A cylindrical refrigerant vessel stands on two supports in the base frame of an outdoor chiller. One design of support is to serve at both places.

- The vessel is level, of steel, 219 mm in diameter, and weighs about 70 kg full. Its axis is 490 mm above the frame's cross bars.
- The bars run square to the vessel, 400 mm apart, and are 50 mm wide. Each has two tapped M10 holes on its centre line, 45 mm either side of the vessel's axis.
- The first bar's centre line lies 40 mm outside the end of the vessel's shell. The support must still reach the shell itself.
- On the truck, allow 0.5 g along the vessel's axis, shared by both supports.
- The supports may be welded to the vessel, which is then bolted down as one piece.
- Outdoors all year; 240 supports a year.

The first bar lies outside the shell, so the upright can't stand over its bolts. I fold one plate into an L: the upright's outer face is 50 mm from the bolt line, which brings it 2 to 10 mm inside the shell's end. The second support is set the same way round.

It is laser-cut from 8 mm S235, folded, welded to the vessel and then painted. The top is cut to the shell's radius, and gives an arc of about 140 mm for the weld.

The thickness comes from the truck. Each upright takes 70 × 9.81 × 0.5 / 2 = 172 N, at most 402 mm up. That is 69 N m on a section 140 mm wide and 8 mm thick: 46 MPa. A 4 mm plate would see four times as much, about 185 MPa, too near the 235 MPa at which S235 yields.

The foot is 75 mm deep, with two 11 mm holes for M10.

CAD program (build123d, mm):

```python
"""Economiser leg."""

from math import cos, radians, sin, tan
from build123d import *

SKID_HIGH = 200
ECO_Z = 690
ECO_D = 219
ECO_LEG_WIDE, ECO_LEG_T, ECO_LEG_FOOT, ECO_BOLT = 140, 8, 50, 45
UP = (Align.CENTER, Align.CENTER, Align.MIN)
Y = Vector(0, 1, 0)
Z = Vector(0, 0, 1)
CUT = Mode.SUBTRACT
BOTH = (1, -1)


def polar(r, angle):
    return r * cos(radians(angle)), r * sin(radians(angle))


def rod(d, a, b, mode=Mode.ADD):
    a, b = Vector(a), Vector(b)
    with Locations(Plane(a, z_dir=b - a)):
        Cylinder(d / 2, (b - a).length, align=UP, mode=mode)


def rod_y(d, y0, y1, x=0, z=0, mode=Mode.ADD):
    rod(d, (x, min(y0, y1), z), (x, max(y0, y1), z), mode)


def block(xs, ys, zs, mode=Mode.ADD):
    with Locations((sum(xs) / 2, sum(ys) / 2, sum(zs) / 2)):
        Box(*(abs(b - a) for a, b in (xs, ys, zs)), mode=mode)


def holes(d, mouths, way, depth, mode=CUT):
    with Locations(*[Plane(mouth, z_dir=way) for mouth in mouths]):
        Cylinder(d / 2, depth, align=UP, mode=mode)


def outline(plane, corners):
    """A face from corners (u, v) or (u, v, radius)."""
    with BuildSketch() as sketch:
        with BuildLine():
            Polyline(*[corner[:2] for corner in corners], close=True)
        make_face()
        for u, v, radius in (corner for corner in corners if len(corner) == 3):
            fillet(sketch.vertices().sort_by_distance((u, v, 0))[0], radius)
    return plane * sketch.face()


def prism(plane, corners, depth, mode=Mode.ADD):
    extrude(outline(plane, corners), depth, dir=plane.z_dir, mode=mode)


def bend_radius(t):
    return t if t < 6 else 1.5 * t


def fold(a, b, out, toward, leg, t, angle=90, radius=None):
    """A flange along the sheet's outer edge a to b, with its reliefs. The sheet ends toward out; leg is measured outside."""
    a, b, r = Vector(a), Vector(b), radius or bend_radius(t)
    along, back = out.cross(toward), (r + t) * tan(radians(angle / 2))
    across, long = Plane(min(a, b, key=along.dot) - out * back, x_dir=out, z_dir=along), (b - a).length
    prism(across.offset(-r - t), [(0, 0), (back, 0), (back, t), (0, t)], long + 2 * (r + t), CUT)
    centre, run = Vector(0, r + t), Vector(polar(leg - back, angle))
    outer, inner = ([centre + Vector(polar(q, k * angle / 2 - 90)) for k in range(3)] for q in (r + t, r))
    with BuildSketch(across) as section:
        with BuildLine():
            ThreePointArc(*outer)
            Polyline(outer[2], outer[2] + run, inner[2] + run, inner[2])
            ThreePointArc(*inner)
            Line(inner[0], outer[0])
        make_face()
    extrude(section.sketch, long, dir=along)


d = ECO_D
axis_z = ECO_Z
wide = ECO_LEG_WIDE
t = ECO_LEG_T
foot = ECO_LEG_FOOT
bolt_x = ECO_BOLT
bolt_d = 11
high = None

with BuildPart() as plate:
    block((-wide / 2, wide / 2), (-foot, t - foot), (0, high or axis_z - SKID_HIGH - 0.4 * d))
    rod_y(d, -foot, 0, z=axis_z - SKID_HIGH, mode=CUT)
    fold((-wide / 2, -foot, 0), (wide / 2, -foot, 0), -Z, Y, foot + 25, t)
    holes(bolt_d, [(s * bolt_x, 0, 0) for s in BOTH], Z, t)

result = plate.part
```
